The body of a servo motor, between its front flange and rear shield. z = 0 at the front, +X toward the power connector.

- Length between end parts: 86.5 mm. Spigots 5 mm long: 117.97 mm front, 115.97 mm rear.
- End screws: M5 at (58.5, 35) and every 90 degrees; M4 at (±60, ±30) at the rear.
- Stator stack: steel, 118.18 mm, from 19 to 49, fitted from the front. It must stay tight to 120 °C. Its 4.04 mm notch on +X, with its floor 56.2 mm from the axis, needs a locating pin.
- Motor mounting screws: 13 mm heads on a 145 mm circle at the diagonals, driven from behind.
- Connector box on +X: M4 at z 44 and 68, 27 mm either side; plug opening 20 × 15 mm at z 66; earth screw M4 at z 53, 12 mm off centre. Bare metal there.
- Stay within a 130 mm square. 3,000 a year.

Everything but the bores and holes is the same from end to end, so the frame is sawn from a 6063 extrusion. A casting would need draft along the bore.

The section is a 131 mm tube with eight lobes reaching a 130 mm square. Between the lobes the tube is flattened, 63.3 mm from the axis, so it stays inside that square too. The lobes hold the end screws. The diagonals stay open, so the mounting screws' heads clear the tube by 0.5 mm and a key reaches them from behind.

The 114 mm extruded bore is cut to 118 mm for the stack and 116 mm behind it, in one chucking. The step at 49 stops the stack. Interference is 0.18 mm, or 0.145 mm in the widest H7 bore. It falls by about 0.0014 mm per kelvin and lasts to about 125 °C.

On the +X side the two lobes are joined into one flat. A seat 50 mm long is milled 0.3 mm into it for box and earth lug. A tight 3.98 mm hole takes the stack's pin.

The part in build123d (millimetres):

```python
"""Motor frame, z = 0 at its front end. Stations, with STACK_AT and BOX_AT, count from the front flange's mounting face, FLANGE_T ahead of that."""

from functools import cache
from math import acos, atan2, cos, degrees, hypot, radians, sin, tan
from build123d import *

PITCH = {3: 0.5, 4: 0.7, 5: 0.8, 6: 1, 8: 1.25}
TAP_DRILL = {3: 2.5, 4: 3.3, 5: 4.2, 6: 5, 8: 6.8}
FLANGE_T = 12
FRAME_L = 86.5
DOWEL_D = 4
MOTOR_SQUARE = 130
TUBE_D, STRIP_HALF, LOBE_IN, LOBE_OUT = 131, 16.7, 24.8, 42.5
GROOVE_DEPTH = 0.45
TUBE_GROOVES = [17.5 + 1.45 * k for k in range(5)]      # from the middle of a side
LOBE_GROOVES = [35.2 + 1.45 * k for k in range(4)]
FLANK_GROOVES = [62.8 - 1.9 * k for k in range(7)]      # from the axis
STATOR_SEAT_D = 118
REAR_SEAT_D = 116
STACK_AT, LAMINATIONS, LAMINATION_T = 31, 60, 0.5
STACK_L = LAMINATIONS * LAMINATION_T
STATOR_STOP = STACK_AT + STACK_L - FLANGE_T
FRAME_BORE = [(STATOR_SEAT_D + 1, 0), (STATOR_SEAT_D, 1), (STATOR_SEAT_D, STATOR_STOP), (REAR_SEAT_D, STATOR_STOP), (REAR_SEAT_D, FRAME_L - 1), (REAR_SEAT_D + 1, FRAME_L)]
FRAME_RELIEF = (STATOR_SEAT_D + 0.6, STATOR_STOP - 2, 2)
FRONT_SCREWS = [(58.5, 35), (-35, 58.5), (-58.5, -35), (35, -58.5)]
REAR_SCREWS = [(i * 60, j * 30) for i in (1, -1) for j in (1, -1)]
FRONT_THREAD, REAR_THREAD = 12, 10
BOX_AT, BOX_SCREW_ALONG, BOX_SCREW_ACROSS, BOX_THREAD = 68, 12, 27, 7
PLUG_WINDOW, EARTH, STATOR_PIN = (78, 0), (65, 12), (55, 0)             # station, height
PLUG_WINDOW_W, PLUG_WINDOW_L, PLUG_WINDOW_R = 20, 15, 3.5
BOX_SEAT_W, BOX_SEAT_DEPTH = 50, 0.3                                    # bare metal under the box and the earth lug
DOWEL_HOLE = DOWEL_D - 0.02                                             # reamed tight for the stator pin


def polar(r, angle):
    return r * cos(radians(angle)), r * sin(radians(angle))


def turned_by(point, angle):
    return polar(hypot(*point), degrees(atan2(point[1], point[0])) + angle)


def square_of(a, b):
    return [(i * a, j * b) for i, j in ((1, 1), (-1, 1), (-1, -1), (1, -1))]


def contour(points):
    """A turned outline with its corners broken, as (point, centre) in radius and z; with a centre, an arc leads to the point."""
    at, out = [Vector(p[0] / 2, p[1]) for p in points], []
    for k, point in enumerate(points):
        size = point[2] if len(point) > 2 else 0
        if not size:
            out.append((at[k], None))
            continue
        back, on = (at[k - 1] - at[k]).normalized(), (at[(k + 1) % len(at)] - at[k]).normalized()
        half = acos(back.dot(on)) / 2
        leg = size if size > 0 else -size / tan(half)
        out += [(at[k] + back * leg, None), (at[k] + on * leg, None if size > 0 else at[k] + (back + on).normalized() * (-size / sin(half)))]
    return out


def section(points):
    """The half section inside a closed turned outline, on the XZ plane."""
    path = contour(points)
    with BuildSketch(Plane.XZ) as sketch:
        with BuildLine():
            for (a, _), (b, centre) in zip(path, path[1:] + path[:1]):
                if centre is not None:
                    ThreePointArc(a, centre + ((a + b) / 2 - centre).normalized() * (a - centre).length, b)
                elif (b - a).length > 1e-6:
                    Line(a, b)
        make_face()
    return sketch.sketch


def groove(size, skin):
    """The half section of a groove (diameter, from z, width) in a round face of diameter skin."""
    d, z, width = size
    out = skin + (skin - d)
    return section([(d, z), (d, z + width), (out, z + width), (out, z)])


def flat(points, z=0):
    return Face(Wire.make_polygon([(*p, z) for p in points]))


def drill_depth(d, thread):
    """A blind hole's full diameter goes this deep under a thread of that length."""
    return thread + 2 * PITCH[d]


@cache
def tapped(d, thread):
    """A blind tapped hole, from z = 0 down."""
    core, deep = TAP_DRILL[d], drill_depth(d, thread)
    with BuildPart() as hole:
        revolve(section([(0, 0), (d, 0), (d, -thread), (core, -thread), (core, -deep), (0, -deep - 0.3 * core)]), Axis.Z)
    return hole.part


def frame_outline():
    """The extrusion's outside. Each eighth runs from the middle of a side over tube and lobe to the open corner."""
    half, g = MOTOR_SQUARE / 2, GROOVE_DEPTH
    tube = lambda t: ((TUBE_D / 2) ** 2 - t ** 2) ** 0.5
    strip = [(tube(STRIP_HALF), STRIP_HALF), *[p for t in TUBE_GROOVES for p in ((tube(t - g), t - g), (tube(t) - g, t - 0.15), (tube(t + g), t + g))],
             (tube(LOBE_IN - 0.4), LOBE_IN - 0.4), (half - 0.4, LOBE_IN), (half, LOBE_IN + 0.4)]
    lobe = [p for t in LOBE_GROOVES for p in ((half, t - g), (half - g, t), (half, t + g))]
    lobe += [(half - 1 + x, LOBE_OUT - 1 + y) for x, y in (polar(1, a) for a in (0, 30, 60, 90))]
    lobe += [p for h in FLANK_GROOVES for p in ((h + g, LOBE_OUT), (h, LOBE_OUT - g), (h - g, LOBE_OUT))]
    lobe += [(tube(LOBE_OUT), LOBE_OUT), polar(TUBE_D / 2, 43.5)]
    sides = [lobe] + 3 * [strip + lobe]     # the side that carries the connector box is flat
    return [turned_by(p, 90 * k) for k, side in enumerate(sides) for p in [(x, -y) for x, y in side[::-1]] + side]


def on_socket_side(station, height):
    """A place on the connector box's seat, in the frame's coordinates."""
    return Plane((MOTOR_SQUARE / 2 - BOX_SEAT_DEPTH, height, station - FLANGE_T), x_dir=(0, 1, 0), z_dir=(1, 0, 0)).location


BOX_SCREWS = [(BOX_AT + a, b) for a, b in square_of(BOX_SCREW_ALONG, BOX_SCREW_ACROSS)]

with BuildPart() as frame:
    extrude(flat(frame_outline()), FRAME_L, dir=(0, 0, 1))
    revolve(section([(0, 0), *FRAME_BORE, (0, FRAME_L)]), Axis.Z, mode=Mode.SUBTRACT)
    revolve(groove(FRAME_RELIEF, STATOR_SEAT_D), Axis.Z, mode=Mode.SUBTRACT)
    with Locations(*[Pos(*p) * Rot(180, 0, 0) for p in FRONT_SCREWS]):
        add(tapped(5, FRONT_THREAD), mode=Mode.SUBTRACT)
    with Locations(*[(*p, FRAME_L) for p in REAR_SCREWS]):
        add(tapped(4, REAR_THREAD), mode=Mode.SUBTRACT)
    with Locations(on_socket_side(BOX_AT, 0)):
        Box(MOTOR_SQUARE, BOX_SEAT_W, 1, align=(Align.CENTER, Align.CENTER, Align.MIN), mode=Mode.SUBTRACT)
    with Locations(*[on_socket_side(*p) for p in BOX_SCREWS]):
        add(tapped(4, BOX_THREAD), mode=Mode.SUBTRACT)
    for place, d in ((EARTH, 4), (STATOR_PIN, DOWEL_HOLE)):
        with Locations(on_socket_side(*place)):
            Hole(d / 2, 12)
    with BuildSketch(on_socket_side(*PLUG_WINDOW)):
        RectangleRounded(PLUG_WINDOW_W, PLUG_WINDOW_L, PLUG_WINDOW_R)
    extrude(amount=-12, mode=Mode.SUBTRACT)

result = frame.part
```
